Hold the drawer's motor at the back of its slide. Take x from the slide's centreline, z from its top face and y backward from the plane where the drawer's steel flag must be stopped, in mm.

- Slide: 30 wide, 5 thick, M3 threads at x ±9, y 4. The drawer's rail ends at y −1.
- Motor: 42.3 square, behind the bracket, axis x 46, z 6; 22 boss; M3 threads, 4.5 deep, on a 31 square.
- M8 × 1 home sensor at x 0, z 18.5, facing the flag.
- The drawer comes back to y −1 over x −16 to 66, z 13 to 24.
- Chamber floor at z −18, deck at z 38.

The screw pushes with up to 2π × 90 N mm / 8 mm = 71 N. The fitter runs the drawer up to the motor so that the screw lines up, and only then tightens the bracket, from above. One per reader, 200 a year.

The motor's axis lies 46 mm to the side and only 6 mm above the slide, so over a third of the motor hangs below the slide's top. The bracket is a flat 8 mm plate, milled from 6061-T6. It stands on the slide and steps down beside it with 4 mm of clearance. Its lower edge stays 3 mm above the floor.

Two upright 3.4 mm holes take long M3 screws from above. They leave 0.2 mm of play all round for lining up. The heads sit in pockets 20 mm up, open at the top for the key.

The motor's screws come from the front, where the drawer stops 1 mm away. Their heads are sunk 3.5 mm, or the drawer would hit the upper two. The flag meets the plain face around the sensor's thread.

The push bends the plate sideways. At the nearer upright hole the lever is 37 mm and about 240 mm³ of section modulus remains: 71 × 37 / 240 = 11 MPa.

The part in CadQuery (millimetres):

```python
"""Motor bracket."""

import cadquery as cq

SKIRT = 54
PLATE_T = 6
FLOOR = SKIRT + PLATE_T
HOME_Z = 96.5
RAIL_H = 13
SLIDE_W = 30
SLIDE_T = 5
SLIDE_Z = FLOOR + RAIL_H
SLIDE_TOP = SLIDE_Z + SLIDE_T
CARRIER_Z = SLIDE_TOP + RAIL_H
MOTOR_PITCH = 31
PILOT = 22.1
BLOCK = (36, 10, 14)
Y_SCREW_X = 46
Y_SCREW_Z = CARRIER_Z - BLOCK[2] / 2
BRACKET_T = 8
BRACKET_HOLES = (-9, 9)
BRACKET_SEAT = 20

axis = (Y_SCREW_X, Y_SCREW_Z - SLIDE_TOP)
top = axis[1] + 21

bracket = (
    cq.Workplane("XZ")
    .polyline([
        (-SLIDE_W / 2, 0),
        (19, 0),
        (19, axis[1] - 21),
        (axis[0] + 21, axis[1] - 21),
        (axis[0] + 21, top),
        (-SLIDE_W / 2, top),
    ])
    .close()
    .extrude(-BRACKET_T)
    .edges("|Y")
    .fillet(3.5)
)

bracket = (
    bracket.copyWorkplane(cq.Workplane("XZ"))
    .pushPoints([axis])
    .hole(PILOT)
    .pushPoints([(0, HOME_Z - SLIDE_TOP)])
    .hole(8)
    .center(*axis)
    .rarray(MOTOR_PITCH, MOTOR_PITCH, 2, 2)
    .cboreHole(3.4, 6, 3.5)
)

# tightened from above, once the carrier has lined the screw up with its rail
bracket = (
    bracket.copyWorkplane(cq.Workplane("XY", origin=(0, 0, top)))
    .pushPoints([(x, BRACKET_T / 2) for x in BRACKET_HOLES])
    .cboreHole(3.4, 6, top - BRACKET_SEAT)
)

result = bracket
```
